Hold a silicone push-button boot watertight in the bottom of a PC-ABS pod that works 2.5 m under water. 40,000 pods are made a year. The pod has a round recess, 32.2 mm across at its seat and 4.5 mm deep, with a 14.6 mm hole in the middle for the button's stem. The boot's flange lies on that seat; it is 24 mm across and 2 mm thick. From it a dome, 14.4 mm across, reaches almost to the recess's mouth, where a finger presses it with about 4 N. Nothing may stand out of the recess, because the pod slides into a close bore and is set down on its foot. There is no need ever to open this joint again.

A lasting, even squeeze all round the flange is the whole task. Screws would press at a few points and need holes in a wet wall, so the ring is welded by ultrasound. It is moulded in the pod's own material, PC-ABS, since like plastics weld well.

The ring is 32 mm across and fits the recess closely. A pocket of 26.6 mm takes the boot's flange and is 1.6 mm deep, so the 2 mm of silicone is squeezed by a fifth once the faces meet. The hard seat outside the pocket sets that squeeze, not the welder's force.

On that seat runs a pointed ridge at 14.7 mm radius, 0.4 mm high. It melts first and makes a continuous seam.

The hole is 15.2 mm wide, which leaves 0.4 mm round the dome. The front is 2.6 mm thick, with a rounded outer edge, and stays 0.3 mm inside the recess's mouth.

The model, in FreeCAD:

```python
"""Bezel, with its front facing down. Heights count from the pool's floor, 26 below the recess's mouth. Drawn as moulded: its energy director melts away in the ultrasonic weld, until the faces meet and the boot is squeezed."""

import FreeCAD as App
import Part
from FreeCAD import Vector

POD_BOTTOM = 26
BEZEL_D = 32
BUTTON_SEAT_Z = 30.5
DIRECTOR_R, DIRECTOR = 14.7, 0.4  # energy director of the bezel's weld


def turned(points):
    """A solid of revolution about Z through (radius, z) corners."""
    corners = [Vector(r, 0, z) for r, z in points]
    face = Part.Face(Part.makePolygon(corners + corners[:1]))
    return face.revolve(Vector(0, 0, 0), Vector(0, 0, 1), 360)


bezel = turned([
    (7.6, POD_BOTTOM + 0.3),
    (BEZEL_D / 2 - 0.1, POD_BOTTOM + 0.3),
    (BEZEL_D / 2, BUTTON_SEAT_Z),
    (DIRECTOR_R + DIRECTOR, BUTTON_SEAT_Z),
    (DIRECTOR_R, BUTTON_SEAT_Z + DIRECTOR),
    (DIRECTOR_R - DIRECTOR, BUTTON_SEAT_Z),
    (13.4, BUTTON_SEAT_Z),
    (13.3, BUTTON_SEAT_Z - 1.6),
    (7.6, BUTTON_SEAT_Z - 1.6),
])
front_rim = [e for e in bezel.Edges
             if isinstance(e.Curve, Part.Circle) and abs(e.Curve.Radius - (BEZEL_D / 2 - 0.1)) < 1e-4]
bezel = bezel.makeFillet(0.8, front_rim)

result = bezel
Part.show(result)
```
